This is the servo's last gear and the shaft that turns the valve, at up to 0.93 N m. Datum z 0: upper face of the lower bearing.

- Driving pinion, hardened: 14 teeth, module 0.4, 20°, shift +0.3, axis 10.8 mm away, z 2.4 to 6.4.
- Another wheel turns below z 2.4 and comes within 3.6 mm of our axis.
- Lower bearing 6 x 10 x 2.5, then a 6 x 0.8 O-ring. Everything below is wet.
- Upper bearing, same size, z 5.9 to 8.4. Its inner ring stands on a fixed boss from above.
- Coupling: 25-tooth servo spline, 5.9 mm, z −6.5 to −4.3, held by an M3 screw entering 4.8 mm.
- Potentiometer key 7 x 5.15 x 1.8, from z 3.9. It must slide lengthwise with little play.
- Stop pin 2 x 5 at radius 5.8, pressed in, lower end at z 0.5.

1,500 a year.

The mesh needs 2 x 10.8 / 0.4 − 14 = 40 teeth, and a jam loads them with 116 N. Contact stress of about 1,400 MPa calls for hardened teeth, and the wet shaft end for stainless, so gear and shaft are one piece of 420. It is turned from both ends, hobbed, hardened to 48 HRC and ground on journal and bearing seat.

The gear is 3.4 mm wide and starts at z 3, which is 0.6 above the wheel below. A 12 mm hub holds the upper bearing by its outer ring, with 1 mm of wall. A 0.2 mm relief keeps the inner ring from rubbing.

Under the bearing lies the key's slot, 7.6 x 5.2 mm: 0.6 mm of slide, but only 0.05 of play across. A 6.7 mm shoulder rests on the lower bearing and still passes the wheel. The journal is 5.99 mm, so the bearing slides on. The spline's gaps have round bottoms, which suits milling.

CAD program (build123d, mm):

```python
"""Output gear. Gear, shaft and spline in one; z = 0 is the gear's lower face, z 3 in the brief.

The constants ending in _Z count from 10.3 mm below the brief's z 0.
"""

import math
from collections import namedtuple
from build123d import *

LEAD_IN = 0.3
Gear = namedtuple("Gear", "module teeth shift backlash")
PRESSURE_ANGLE = 20
OUTPUT_WHEEL = Gear(0.4, 40, -0.3, 0.03)


def tip_d(gear):
    return gear.module * (gear.teeth + 2 + 2 * gear.shift)


def root_d(gear):
    return tip_d(gear) - 4.5 * gear.module


FLOOR_Z = 10.3
END_PLAY, GEAR_GAP = 0.1, 0.6  # wheels that overlap stay apart at the end of their play
NOSE = 0.3
WHEEL_3_T = 2
WHEEL_3_Z = FLOOR_Z + END_PLAY + NOSE
BEARING_T = 2.5
JOURNAL_D = 5.99
SHOULDER_D = 6.7
BEARING_SEAT_D = 9.99
OUTPUT_FACE, OUTPUT_HUB_D, OUTPUT_HUB_H, RELIEF_D, RELIEF_DEPTH = 3.4, 12, 2, 8.6, 0.2
OUTPUT_GEAR_Z = WHEEL_3_Z + WHEEL_3_T + GEAR_GAP
SHAFT_END_Z, SPLINE_L, SPLINE_D, SPLINE_TEETH = 3.8, 2.3, 5.9, 25  # 25T servo spline
FLUTE_D, FLUTE_DEPTH = 0.8, 0.2  # round-bottomed spline gaps
HORN_SCREW_D = 3
SHAFT_TAP_DRILL, SHAFT_THREAD_DEPTH, SHAFT_HOLE_DEPTH, SHAFT_MOUTH_D = 2.5, 5.8, 6.8, 4.2
KEY_T = 1.8
KEY_SLOT_L = 7.6
KEY_SLOT_W = 5.2
STOP_PIN_D = 2
STOP_PIN_DEPTH = 2.5
STOP_PIN_R = 5.8
POCKET_R = 1.25
ABOVE = (Align.CENTER, Align.CENTER, Align.MIN)
BELOW = (Align.CENTER, Align.CENTER, Align.MAX)


def gear_outline(gear):
    """Involute teeth, the first one centred on +x."""
    alpha, pitch_r = math.radians(PRESSURE_ANGLE), gear.module * gear.teeth / 2
    base_r, tip_r = pitch_r * math.cos(alpha), tip_d(gear) / 2
    root_r = root_d(gear) / 2
    thickness = gear.module * (math.pi / 2 + 2 * gear.shift * math.tan(alpha)) - gear.backlash

    def half_angle(r):
        roll = math.acos(min(base_r / r, 1))
        return thickness / (2 * pitch_r) + math.tan(alpha) - alpha - math.tan(roll) + roll

    def polar(r, angle):
        return r * math.cos(angle), r * math.sin(angle)

    fillet_r, step = root_r + 0.35 * gear.module, 2 * math.pi / gear.teeth
    foot_r = max(base_r, fillet_r)
    radii = [foot_r + (tip_r - foot_r) * (k / 4) ** 1.5 for k in range(5)]
    foot, tip = half_angle(foot_r), half_angle(tip_r)
    with BuildSketch(mode=Mode.PRIVATE) as outline:
        with BuildLine() as tooth:
            for side in (-1, 1):
                Spline([polar(r, side * half_angle(r)) for r in radii])
                if fillet_r < base_r:
                    Line(polar(fillet_r, side * foot), polar(base_r, side * foot))
            RadiusArc(polar(tip_r, -tip), polar(tip_r, tip), -tip_r)
            ThreePointArc(polar(fillet_r, foot), polar(root_r, step / 2), polar(fillet_r, step - foot))
        make_face([e.rotate(Axis.Z, math.degrees(k * step)) for k in range(gear.teeth) for e in tooth.edges()])
    return outline.sketch


def spline_outline(play=0):
    """The 25-tooth servo spline; with play, the socket that takes it."""
    with BuildSketch(mode=Mode.PRIVATE) as outline:
        Circle(SPLINE_D / 2 + play)
        with PolarLocations(SPLINE_D / 2 - FLUTE_DEPTH + FLUTE_D / 2, SPLINE_TEETH):
            Circle(FLUTE_D / 2 - play, mode=Mode.SUBTRACT)
    return outline.sketch


def rim(part, z, radius=None):
    """The round edges of a part that lie at one height, all or those of one radius."""
    edges = part.edges().filter_by(GeomType.CIRCLE).filter_by_position(Axis.Z, z - 0.001, z + 0.001)
    return edges if radius is None else edges.filter_by(lambda e: abs(e.radius - radius) < 0.001)


shoulder, end = FLOOR_Z - OUTPUT_GEAR_Z, SHAFT_END_Z - OUTPUT_GEAR_Z
top = OUTPUT_FACE + OUTPUT_HUB_H
with BuildPart() as output:
    Cylinder(OUTPUT_HUB_D / 2, top, align=ABOVE)
    Cylinder(SHOULDER_D / 2, -shoulder, align=BELOW)
    Cylinder(JOURNAL_D / 2, -end - SPLINE_L, align=BELOW)
    with Locations((0, 0, top)):  # seat of the upper bearing, relieved for its inner ring
        CounterBoreHole(RELIEF_D / 2, BEARING_SEAT_D / 2, BEARING_T, BEARING_T + RELIEF_DEPTH)
    chamfer(rim(output, top, BEARING_SEAT_D / 2), LEAD_IN)
    with BuildSketch():
        add(gear_outline(OUTPUT_WHEEL))
        Circle(OUTPUT_HUB_D / 2, mode=Mode.SUBTRACT)
    extrude(amount=OUTPUT_FACE)
    with Locations((0, 0, end)):
        Cylinder(SPLINE_D / 2, SPLINE_L, align=ABOVE)
    chamfer(rim(output, end), FLUTE_DEPTH)
    with BuildSketch(Plane.XY.offset(end)):
        Circle(SHOULDER_D / 2)
        add(spline_outline(), mode=Mode.SUBTRACT)
    extrude(amount=SPLINE_L, mode=Mode.SUBTRACT)
    with BuildSketch(Plane.XY.offset(top - BEARING_T - RELIEF_DEPTH)):
        RectangleRounded(KEY_SLOT_L, KEY_SLOT_W, POCKET_R)
    extrude(amount=-KEY_T, mode=Mode.SUBTRACT)
    with Locations((STOP_PIN_R, 0, 0)):
        Cylinder(STOP_PIN_D / 2, STOP_PIN_DEPTH, align=ABOVE, mode=Mode.SUBTRACT)
    with Locations(Plane(origin=(0, 0, end), z_dir=(0, 0, -1))):  # tapped M3
        CounterSinkHole(HORN_SCREW_D / 2, SHAFT_MOUTH_D / 2, SHAFT_THREAD_DEPTH, 90)
        Hole(SHAFT_TAP_DRILL / 2, SHAFT_HOLE_DEPTH)

result = output.part
```
